This is the left wall of a clothes drawer that slides on its own lower edge in a wooden chest; eight a chest make 16,000 a year. The track leaves 159 mm of height, and 0.25 mm glide tape is folded round the upper and lower outer edges. From the wall's front end, the drawer front's 6 mm tongue enters at 6 to 12 mm and the 9 mm back at 369 to 378 mm, each 4.5 mm deep, and the case ends at 415 mm. The 4 mm bottom has its lower face 8 mm above the lower edge. A child hanging on the open drawer presses this wall on the track's nose with about 830 N, and its tail upward with 520 N. It mustn't jam between 35 and 75 % humidity.

Humidity rules out solid softwood: 157 mm of it would swell by almost 3 mm, and the track can spare only 1.5. Plywood moves a few tenths, so the wall is 9 mm plywood, 157 mm high.

Its length of 410 mm runs 32 mm past the back. That keeps more of the wall in the case when the drawer is open, and still clears the case end by 5 mm. Lead-ins of 4 mm at the tail help to put the drawer back.

The groove and both housings are 4.5 mm deep, half the thickness, and 0.2 mm wider than what they take, for glue. In front of the tongue 5.9 mm of wood remains, so a pull on the drawer bears on wood and not only on glue.

The long edges are rounded to 1.5 mm, so the tape folds round without lifting. The wall is crosscut from round-edged strip, then routed from its inner face.

The part in FreeCAD (millimetres):

```python
"""Left drawer side."""

import FreeCAD as App
import Part
from FreeCAD import Vector

PITCH = 177
RAIL_T = 18
FIT = 0.2
WALL, WALL_R, PLY = 9, 1.5, 4  # plywood walls and bottom
BOX_L, HEADROOM, TAIL, TAIL_LEAD = 410, 1.5, 32, 4  # the sides run on behind the back, and end in a lead-in
TAPE_T = 0.25
LOCK, GROOVE_D, GROOVE_Z = 6, 4.5, 8  # LOCK: lip, slot and tongue at the ends of a front
BOX_H = PITCH - RAIL_T - HEADROOM - 2 * TAPE_T
LOCK_Y, HOUSING_Y = 1.5 * LOCK, BOX_L - TAIL - WALL / 2  # from the front end of a drawer side
hand = -1

inside = -hand * (WALL - GROOVE_D) / 2
profile = Part.makePolygon([
    Vector(-WALL, 0, 0),
    Vector(-WALL, BOX_L - TAIL_LEAD, 0),
    Vector(-WALL, BOX_L, TAIL_LEAD),
    Vector(-WALL, BOX_L, BOX_H - TAIL_LEAD),
    Vector(-WALL, BOX_L - TAIL_LEAD, BOX_H),
    Vector(-WALL, 0, BOX_H),
    Vector(-WALL, 0, 0),
])
outline = Part.Face(profile).extrude(Vector(2 * WALL, 0, 0))

side = Part.makeBox(WALL, BOX_L, BOX_H, Vector(-WALL / 2, 0, 0))
long_edges = [e for e in side.Edges if abs(e.tangentAt(e.FirstParameter).y) > 0.9]
side = side.makeFillet(WALL_R, long_edges).common(outline)

side = side.cut(
    Part.makeBox(GROOVE_D, BOX_L, PLY + FIT, Vector(inside - GROOVE_D / 2, 0, GROOVE_Z))
)
for y, width in ((LOCK_Y, LOCK), (HOUSING_Y, WALL)):
    corner = Vector(inside - GROOVE_D / 2, y - (width + FIT) / 2, 0)
    side = side.cut(Part.makeBox(GROOVE_D, width + FIT, BOX_H, corner))

result = side.removeSplitter()
Part.show(result)
```
